A see-through, airtight food container needs 300,000 tubs a year, each for 700 mL of soup that may freeze, at -20 to 100 °C. With heights from the table and distances from the centre line, a gasket bears on the rim at 116.9 mm, 45.85 mm out with 17.35 mm corner radii; the lid's skirt, 47.7 to 48.6 mm out, must be centred and stopped at 113.4 mm, and its inner wall hangs 44.1 mm out down to 110.5 mm. On each side a 31 mm wide hook swings in from outside, up to 1.6 mm high, and seats at 106 mm, 50.4 mm out, pulling up with 26 N; its 0.6 mm barb reaches in to 48.65 mm, its flap leaves room 36 mm wide out to 53.1 mm, and three full containers stack on a fourth, in a lid field 77 mm wide and 1.5 mm deep.

Frozen, 700 mL becomes 763 mL. The tub holds about 850 mL, so the ice stays 11 mm below the rim and clear of the lid's inner wall.

I mould it in clarified polypropylene, gated in the middle of the floor, with a 1.5 mm wall and 1.1° of draft. The melt runs about 170 mm to the rim's corners, only 113 wall thicknesses.

A collar with a down-turned edge stiffens the mouth against the hooks. On each side it becomes a catch 34.5 mm wide: a round keel at 106 mm, a 32 mm pocket behind it for the barb, and a lip out to 53 mm. The lip's underside rises outward by over 2 mm, so it meets a hook that arrives high. Its slope eases from 52° to 38° as the load grows.

Eight ribs beside the catches centre the skirt with about 0.4 mm of play and stop it at 113.4 mm. Four curved feet, 1.5 mm high, stand inside the field of the lid below.

The model, in FreeCAD:

```python
"""Tub."""

import math
import FreeCAD as App
import Part
from FreeCAD import Vector

CORNER_X = 28.5  # as deep as it is wide, and alike on all four sides
BLEND = 0.4  # small radii
DIMPLE_D, DIMPLE_H = 2, 0.6  # the sprues of tub and lid are trimmed here, in place of hot tips
WALL, APRON_T = 1.5, 1.3
RIM_X, DRAFT, NECK_DRAFT, BASE_R = 46.5, 1.1, 0.5, 8
RIM_Z, RIM_T, RIM_R = 116.9, 1.7, 0.35  # a flat sealing edge with round corners
FLOOR_X, FLOOR_R, FLOOR_RISE, FLOOR_SLOPE = 34, 8, 0.4, 60
FOOT_H, FOOT_AT, FOOT_R, FOOT_W, FOOT_TILT = 1.5, 24.5, 12, 3, 6
LENS_D, LENS_H = 7, 0.5
COLLAR_X, COLLAR_Z, COLLAR_H, COLLAR_R = 50.7, 106, 3.5, 1.2
KEEL_X, KEEL_R = 50.4, 0.4  # behind each flap the collar's edge is a round keel
LEAD, ENTRY, KNEE_X, KNEE_R = 38, 52, 51.6, 6  # its lead-in flattens as the gasket's load grows
CATCH_X, CATCH_W, POCKET_W = 53, 34.5, 32  # the lip that carries the lead-in, and room for the barb
STOP_T, STOP_GAP, STOP_PLAY, STOP_RISE = 1.2, 0.1, 0.3, 2  # ribs behind the flaps' borders centre and stop the skirt
LID_X = 49.3
LID_DRAFT = 1
SKIRT_Z = 113.5
GROOVE_W = 3.5
FLAP_W = 50
BORDER_W = 3
SEAL_X = RIM_X - WALL + RIM_T / 2
APRON_X = COLLAR_X - APRON_T  # inside of the collar's down-turned edge
SHELF_Z = COLLAR_Z + COLLAR_H
GATE_Z = FOOT_H + FLOOR_RISE
KEEL_Z = COLLAR_Z + KEEL_R - KEEL_R / math.tan(math.radians(45 - LEAD / 2))  # its point, before rounding
KNEE_Z = KEEL_Z + (KNEE_X - KEEL_X + KEEL_R) * math.tan(math.radians(LEAD))
CATCH_Z = KNEE_Z + (CATCH_X - KNEE_X) * math.tan(math.radians(ENTRY))


def lean(height, angle):
    return height * math.tan(math.radians(angle))


def turn(shape, angle):
    return shape.rotated(Vector(0, 0, 0), Vector(0, 0, 1), angle)


def slab(half, z0, z1, draft, radius=None):
    """A rounded square at z0 that narrows toward z1."""
    centre = half - radius if radius else CORNER_X
    end = half - lean(abs(z1 - z0), draft)
    side = bar([(-half, z0, 0), (half, z0, 0), (end, z1, 0), (-end, z1, 0)], 2 * centre)
    corner = section([(centre, z0, 0), (half, z0, 0), (end, z1, 0), (centre, z1, 0)], centre)
    corner = corner.revolve(Vector(centre, centre, 0), Vector(0, 0, 1), 90)
    parts = [turn(side, 90)] + [turn(corner, angle) for angle in (0, 90, 180, 270)]
    return side.fuse(parts).removeSplitter()


def section(corners, y):
    """A polygon of (x, z, radius) corners."""
    points = [Vector(x, y, z) for x, z, _ in corners]
    joints = []
    for i, (_, _, radius) in enumerate(corners):
        point = points[i]
        back = (points[i - 1] - point).normalize()
        ahead = (points[(i + 1) % len(points)] - point).normalize()
        half = back.getAngle(ahead) / 2
        reach = radius / math.tan(half)
        middle = point + (back + ahead).normalize() * (radius / math.sin(half) - radius)
        joints.append((point + back * reach, middle, point + ahead * reach))
    edges = []
    for i, (start, middle, end) in enumerate(joints):
        edges.append(Part.LineSegment(joints[i - 1][2], start).toShape())
        if corners[i][2]:
            edges.append(Part.Arc(start, middle, end).toShape())
    return Part.Face(Part.Wire(edges))


def ring(corners):
    """A section of (x, z, radius) corners, swept round the plan."""
    side = bar(corners, 2 * CORNER_X)
    corner = section(corners, CORNER_X).revolve(Vector(CORNER_X, CORNER_X, 0), Vector(0, 0, 1), 90)
    parts = [corner]
    for angle in (90, 180, 270):
        parts += [turn(side, angle), turn(corner, angle)]
    return side.fuse(parts).removeSplitter()


def bar(corners, width):
    """A section of (x, z, radius) corners, drawn out along y."""
    return section(corners, -width / 2).extrude(Vector(0, width, 0))


def tub_room():
    """What the tub holds. The middle of the floor is raised, with a lens over the gate."""
    floor_z = FOOT_H + WALL
    lens_r = (LENS_D**2 / 4 + LENS_H**2) / (2 * LENS_H)
    room = slab(RIM_X - WALL, RIM_Z, floor_z, DRAFT)
    bottom = min(room.Faces, key=lambda face: face.CenterOfMass.z)
    room = room.makeFillet(BASE_R - WALL, bottom.Edges)
    room = room.cut(slab(FLOOR_X + WALL / 2, floor_z, floor_z + FLOOR_RISE, FLOOR_SLOPE, FLOOR_R))
    return room.cut(Part.makeSphere(lens_r, Vector(0, 0, GATE_Z + WALL + LENS_H - lens_r)))


def stop():
    """A rib on the neck: the lid's skirt slides down its shoulder and lands on its step."""
    step_z, pilot_x = SKIRT_Z - STOP_GAP, SEAL_X + GROOVE_W / 2 - STOP_PLAY
    profile = bar([(SEAL_X, SHELF_Z, 0), (LID_X, SHELF_Z, 0), (LID_X - lean(step_z - SHELF_Z, NECK_DRAFT), step_z, 0),
                   (pilot_x, step_z, 0), (pilot_x - lean(STOP_RISE, LID_DRAFT), step_z + STOP_RISE / 2, BLEND),
                   (RIM_X, step_z + STOP_RISE, 0), (SEAL_X, step_z + STOP_RISE, 0)], FLAP_W)
    half = STOP_T / 2
    tip = half - lean(RIM_Z - SHELF_Z, NECK_DRAFT)
    blade = bar([(-half, SHELF_Z, 0), (half, SHELF_Z, 0), (tip, RIM_Z, 0), (-tip, RIM_Z, 0)], 2 * COLLAR_X)
    return profile.common(turn(blade, 90))


wall_x = RIM_X - lean(RIM_Z - SHELF_Z, DRAFT)
under_z, slant = SHELF_Z - WALL, lean(COLLAR_H / 2, LID_DRAFT)

# wall and floor
tub = slab(wall_x, SHELF_Z, FOOT_H, DRAFT)
bottom = min(tub.Faces, key=lambda face: face.CenterOfMass.z)
tub = tub.makeFillet(BASE_R, bottom.Edges)
tub = tub.cut(slab(FLOOR_X, FOOT_H, GATE_Z, FLOOR_SLOPE, FLOOR_R))
tub = tub.cut(Part.makeCone(DIMPLE_D / 2, 0, DIMPLE_H, Vector(0, 0, GATE_Z)))

# a curved foot under each corner: a tilted ring that runs out into the floor
foot = Part.makeTorus(FOOT_R, FOOT_W / 2)
foot = foot.rotated(Vector(0, 0, 0), Vector(0, 1, 0), FOOT_TILT)
foot = foot.translated(Vector(FOOT_AT * math.sqrt(2), 0, FOOT_W / 2 + FOOT_R * math.sin(math.radians(FOOT_TILT))))
for angle in (45, 135, 225, 315):
    tub = tub.fuse(turn(foot, angle))

# neck, and collar with its down-turned edge, blended into the wall
tub = tub.fuse(slab(SEAL_X + RIM_T / 2 + lean(RIM_Z - SHELF_Z, NECK_DRAFT), SHELF_Z, RIM_Z, NECK_DRAFT))
tub = tub.fuse(ring([(wall_x - WALL / 2, SHELF_Z, 0), (COLLAR_X, SHELF_Z, COLLAR_R), (COLLAR_X - slant, COLLAR_Z, BLEND), (APRON_X, COLLAR_Z, BLEND),
                     (APRON_X - slant, under_z, BLEND), (wall_x - WALL / 2, under_z, 0)])).removeSplitter()
for z in (SHELF_Z, under_z):
    level = [face for face in tub.Faces if isinstance(face.Surface, Part.Plane) and abs(face.Surface.Axis.z) > 0.9999]
    shelf = min(level, key=lambda face: abs(face.CenterOfMass.z - z))
    inner = min(shelf.Wires, key=lambda wire: wire.Length)
    tub = tub.makeFillet(BLEND, inner.Edges)

# on each side the collar's edge gives way to a catch, between two stops
pocket = Part.makeBox(2 * APRON_T + BLEND, POCKET_W, COLLAR_H,
                      Vector(APRON_X - APRON_T - BLEND / 2, -POCKET_W / 2, under_z - COLLAR_H))
catch = bar([(KEEL_X - KEEL_R, KEEL_Z, KEEL_R), (KNEE_X, KNEE_Z, KNEE_R), (CATCH_X, CATCH_Z, BLEND), (CATCH_X - slant, SHELF_Z, BLEND),
             (APRON_X, SHELF_Z, 0), (APRON_X, under_z, 0), (KEEL_X - KEEL_R - slant, under_z, BLEND)], CATCH_W)
rib = stop()
for angle in (0, 90, 180, 270):
    tub = tub.cut(turn(pocket, angle))
    tub = tub.fuse(turn(catch, angle)).removeSplitter()
    for y in (-(FLAP_W - BORDER_W) / 2, (FLAP_W - BORDER_W) / 2):
        tub = tub.fuse(turn(rib.translated(Vector(0, y, 0)), angle)).removeSplitter()

tub = tub.cut(tub_room())
top = max(tub.Faces, key=lambda face: face.CenterOfMass.z)
tub = tub.makeFillet(RIM_R, top.Edges)

result = tub
Part.show(result)
```
